This arm carries a motor on a small quadcopter and folds 110° rearward by hand; 100,000 are needed a year, and crashes are expected. From a datum in its top plane, on its middle line abreast of the hinge (x outward, y forward, z up, mm), it turns on a 4.1 post at y -1.35, between a shell face at z 0 and a 1.2 thick rubber ring on a step at z -6.7, over a deck at z -8.2; a shell edge stops its front side from x 4 when open, a pad on the shell stops its rear side at x 14 when folded, and a sprung nose of 1.2 radius presses toward the post with 17.5 N from 157° off the arm, resting 5.65 from the post's axis. The motor (15 base, 16.8 bell that turns from 3 above the seat, 5 spigot, three M1.6 screws on a 9 circle, 0.86 N, 10 mN m) sits at x 79, z -1.4, its three 0.8 wires run back to the hinge, and a cover strip with a landing leg screws on at z -8, at (26, 0), (62, 0), (81.9, 4.9) and (99.4, 6.8).

Thrust puts only 68 N mm into the root, so crashes choose the material: PC-ABS, injection moulded.

The beam is a channel open downward, 8.5 wide and 8 deep with 1.1 mm walls. It draws straight off its core, and the wires lie inside. The eye is offset until it is flush with the beam's front side, which gives the stop a straight face to meet. Inside, two ribs about 1 mm thick lead the stop's force to the hinge sleeve: one slopes from the sleeve to the side wall at x 9, and the other ties the wall to it at x 4, where the stop begins. A solid buttress in their place would, with the side wall, be over 4 mm thick beside walls of 1.1, so it would sink or hold voids and slow the moulding.

That sleeve ends at z -5.7, so the ring is squeezed to 1 mm and holds the eye up against the shell. A raised cam of 6.6 mm radius lifts the sprung nose by nearly 1 mm between the stops. At each end the nose rests on the cam's flank and keeps pressing the arm home.

The wires leave through a 145° window in the eye's skirt, wider than the fold. Beyond the 19.5 mm motor pod, an ear and a lug back the leg.

CAD program (CadQuery, mm):

```python
"""Right front arm."""

import math
import cadquery as cq

WALL, THIN, DRAFT = 1.2, 1.0, 0.6  # hull walls, all other walls, least draft
LEAD_IN = 0.3
PLAY = 0.2  # on diameter, in moulded running fits
PILOT_D = 1.35
PILOT_DEPTH = 5.5
BOSS_D = 3.6
SHELF = 36.5
SEAM = 46
DECK = SHELF + WALL
SWEEP, FOLD = 23, 110
ARM_L, ARM_W, ARM_H, ARM_TOP, ARM_WALL, ARM_DRAFT, ARM_EDGE = 79, 8.5, 8, 1.4, 1.1, 1, 0.8
FRONT_ARM_Z = SEAM - 0.1  # each eye runs on a raised seat of the shell above it
EYE_R, POST_D, SLEEVE_D = 5.6, 4.2, 6.5
EYE_Y = EYE_R - ARM_W / 2  # the eye is flush with the beam's outer side
POD_R, POD_FLOOR, CUP_DEPTH = 9.75, 1.9, 4.2
FRONT_SEAT = -1.4  # the motor's mounting face
NECK = [(ARM_L - 14, ARM_W / 2, 10), (ARM_L - 7, 6.2, 0)]
STRIP_FROM = 19
STRIP_SCREWS = (26, 62)
STRIP_WELL = 1.4
LEG_TURN = -18.5
LEG_W = 7.5
LEG_TOP = (8.3, 19.6)
LUG_AT = 21.5
LUG_W = 5
EAR_TOP = -2
POD_SCREW = (5.7, -60)  # the strip's screw in the pod: radius and angle from the pod's axis
POST_TIP_D = POST_D - 2 * ARM_H * math.tan(math.radians(DRAFT))
RING_ROOM = 1
FRONT_STEP = DECK + 1.5
BUTTRESS, BUTTRESS_H = [  # two ribs lead the stop's force from the arm's wall to its sleeve; a solid wedge would sink
    [(2.4, -0.15), (8.9, -3.7), (11.1, -3.7), (2.4, 1.1)],  # slopes from the sleeve to the wall
    [(3.5, -3.7), (4.6, -3.7), (4.6, -0.5), (3.5, -0.5)],  # stands across, where the stop begins
], 6.9
GATE_PAD = (STRIP_FROM + 3.5, -2.4)
GATE_PAD_D = 2.2
CAM_R = 6.6
CAM_LEAD = 13
NOSE_R = 1.2
WIRE_WINDOW = (-12, 133, 3)  # degrees from the leaf's nose, height: it is wider than the fold, so neither end meets the wires
MOTOR_PCD = 9
MOTOR_SCREW_D = 1.6
MOTOR_SPIGOT = 5


def polar(centre, radius, angle):
    a = math.radians(angle)
    return (centre[0] + radius * math.cos(a), centre[1] + radius * math.sin(a))


def oblong(x0, x1, y0, y1):
    return cq.Workplane("XY").moveTo(x0, y0).rect(x1 - x0, y1 - y0, centered=False)


def stadium(x0, x1, width):
    return cq.Workplane("XY").pushPoints([((x0 + x1) / 2, 0)]).slot2D(x1 - x0, width)


def drafted(outline, wide, narrow, draft=DRAFT):
    """A solid that has the outline's size at height wide, and draws in toward height narrow."""
    solid = outline.extrude(abs(narrow - wide), taper=draft)
    if narrow < wide:
        solid = solid.mirror("XY")
    return solid.translate((0, 0, wide))


def rod(d, z0, z1, at=(0, 0), d1=None):
    """An upright cylinder, or a cone that ends in d1."""
    base, way = cq.Vector(*at, z0), cq.Vector(0, 0, math.copysign(1, z1 - z0))
    if d1:
        return cq.Solid.makeCone(d / 2, d1 / 2, abs(z1 - z0), base, way)
    return cq.Solid.makeCylinder(d / 2, abs(z1 - z0), base, way)


def peg(d, root, tip, at=(0, 0), draft=DRAFT):
    """A drafted pin that is d across at its tip."""
    return rod(d + 2 * abs(tip - root) * math.tan(math.radians(draft)), root, tip, at, d)


def pilot(mouth, way, at=(0, 0), d=PILOT_D, depth=PILOT_DEPTH, lead=LEAD_IN):
    """The drafted hole for a thread-forming screw, d across half way down, with its lead-in; way is +1 upward."""
    bottom = d - depth * math.tan(math.radians(DRAFT))
    hole = cq.Workplane(obj=peg(bottom, mouth, mouth + way * depth, at))
    return hole.union(rod(d + 2 * lead, mouth, mouth + way * lead, at, bottom))


EYE, POD = (0, EYE_Y), (ARM_L, 0)
LUG, POD_BOSS = polar(POD, LUG_AT, LEG_TURN), polar(POD, *POD_SCREW)


def on_leg(solid):
    """Turns a solid from the x axis to the leg's direction at the pod."""
    return solid.rotate((0, 0, 0), (0, 0, 1), LEG_TURN).translate((*POD, 0))


def beam_plan():
    """The beam with its widening neck, and the eye blended into its inner side."""
    side = ARM_W / 2
    (neck_x, _, neck_r), (end_x, end_y, _) = NECK
    slope = math.atan2(end_y - side, end_x - neck_x)
    reach = neck_r * math.tan(slope / 2)
    neck_0 = neck_x - reach
    neck_1 = (neck_x + reach * math.cos(slope), side + reach * math.sin(slope))

    blend = 3.5
    rise = side + blend - EYE_Y
    blend_x = math.sqrt((EYE_R + blend) ** 2 - rise**2)
    share = EYE_R / (EYE_R + blend)
    return (
        cq.Workplane("XY")
        .moveTo(0, -side)
        .lineTo(neck_0, -side)
        .tangentArcPoint((neck_1[0], -neck_1[1]), relative=False)
        .lineTo(end_x, -end_y)
        .lineTo(end_x, end_y)
        .lineTo(*neck_1)
        .tangentArcPoint((neck_0, side), relative=False)
        .lineTo(blend_x, side)
        .tangentArcPoint((blend_x * share, EYE_Y + rise * share), relative=False)
        .threePointArc((-EYE_R, EYE_Y), (0, -side))
        .close()
    )


def cam_plan():
    """The detent leaf rides on it between the two stops."""
    first = 180 + SWEEP - FOLD + CAM_LEAD
    last = 180 + SWEEP - CAM_LEAD
    middle = (first + last) / 2
    inner = CAM_R - 2 * NOSE_R
    return (
        cq.Workplane("XY")
        .moveTo(*polar(EYE, CAM_R, first))
        .threePointArc(polar(EYE, CAM_R, middle), polar(EYE, CAM_R, last))
        .tangentArcPoint(polar(EYE, inner, last), relative=False)
        .threePointArc(polar(EYE, inner, middle), polar(EYE, inner, first))
        .tangentArcPoint(polar(EYE, CAM_R, first), relative=False)
        .close()
    )


def channel():
    """It runs from the eye into the motor's cup."""
    room = drafted(oblong(2, ARM_L - 6.5, ARM_WALL - ARM_W / 2, ARM_W / 2 - ARM_WALL), -ARM_H, -ARM_TOP, ARM_DRAFT)
    return room.faces(">Z").edges("|X").fillet(THIN / 3)


def wire_window():
    """The cut in the eye's skirt through which the motor's wires leave."""
    first, last = 180 + SWEEP - WIRE_WINDOW[0], 180 + SWEEP - WIRE_WINDOW[1]
    return (
        cq.Workplane("XZ")
        .moveTo(EYE_R - 1.5, -ARM_H)
        .rect(CAM_R + 1 - (EYE_R - 1.5), WIRE_WINDOW[2], centered=False)
        .revolve(first - last, (0, 0, 0), (0, 1, 0))
        .rotate((0, 0, 0), (0, 0, 1), last)
        .translate((*EYE, 0))
    )


SLEEVE_END = RING_ROOM + FRONT_STEP - FRONT_ARM_Z  # the eye's sleeve stands on the hinge's ring


def make_left_front_arm():
    seat = FRONT_SEAT
    ear = drafted(stadium(0, LEG_TOP[1] + 0.4, LEG_W + 0.8), -ARM_H, EAR_TOP, 3).faces(">Z").edges().fillet(1.5)
    lug = (
        drafted(stadium(LEG_TOP[1] - LUG_W, LUG_AT + LUG_W / 2, LUG_W), -ARM_H, EAR_TOP - 0.05, 3)
        .faces(">Z").edges().fillet(ARM_EDGE)
    )
    part = (
        drafted(beam_plan(), -ARM_H, 0, ARM_DRAFT)
        .faces(">Z").edges().fillet(ARM_EDGE)
        .union(drafted(cam_plan(), -ARM_H, 0))
        .union(rod(2 * POD_R, -ARM_H, seat + CUP_DEPTH, POD, 2 * POD_R - 0.2))
        .union(on_leg(ear))
        .union(on_leg(lug))
    )

    # hollow from below
    part = (
        part.cut(channel())
        .cut(rod(2 * (EYE_R - THIN), -ARM_H, -ARM_TOP, EYE, 2 * (EYE_R - THIN) - 0.2))
        .cut(peg(2 * (POD_R - THIN) - 0.2, -ARM_H, seat - POD_FLOOR, POD))
        .cut(on_leg(drafted(stadium(POD_R + 0.2, LEG_TOP[1] - 0.6, LEG_W - 1.2), -ARM_H, -3.2, 3)))
        .cut(pilot(-ARM_H, 1, LUG, depth=4.8))
        .cut(peg(2 * (POD_R - THIN) - 0.3, seat + CUP_DEPTH, seat, POD))
        .cut(wire_window())
        .union(peg(SLEEVE_D, -THIN, SLEEVE_END, EYE))
    )
    for corners in BUTTRESS:
        part = part.union(drafted(cq.Workplane("XY").polyline(corners).close(), -THIN, -BUTTRESS_H))
    part = (
        part.union(peg(GATE_PAD_D, -THIN, -ARM_H, GATE_PAD))
        .cut(rod(SLEEVE_D + 0.4, -ARM_H, SLEEVE_END, EYE))
        .cut(peg(POST_TIP_D + PLAY, -ARM_H, 0, EYE))  # follows the draft of its post
        .cut(rod(POST_D + PLAY + 0.4, 0, -LEAD_IN, EYE, POST_D))
    )
    for at in [*[(x, 0) for x in STRIP_SCREWS], POD_BOSS]:
        root = seat - POD_FLOOR if at == POD_BOSS else -THIN
        part = part.union(peg(BOSS_D - 0.3, root, -ARM_H + STRIP_WELL, at))
        part = part.cut(pilot(-ARM_H + STRIP_WELL, 1, at))
    motor_holes = (
        cq.Workplane("XY", origin=(*POD, seat))
        .circle((MOTOR_SPIGOT + PLAY) / 2)
        .polarArray(MOTOR_PCD / 2, 0, 360, 3)
        .circle(MOTOR_SCREW_D / 2 + 0.1)
        .extrude(-POD_FLOOR)
    )
    return part.cut(motor_holes)


def make_right_front_arm():
    return make_left_front_arm().mirror("XZ")


result = make_right_front_arm()
```
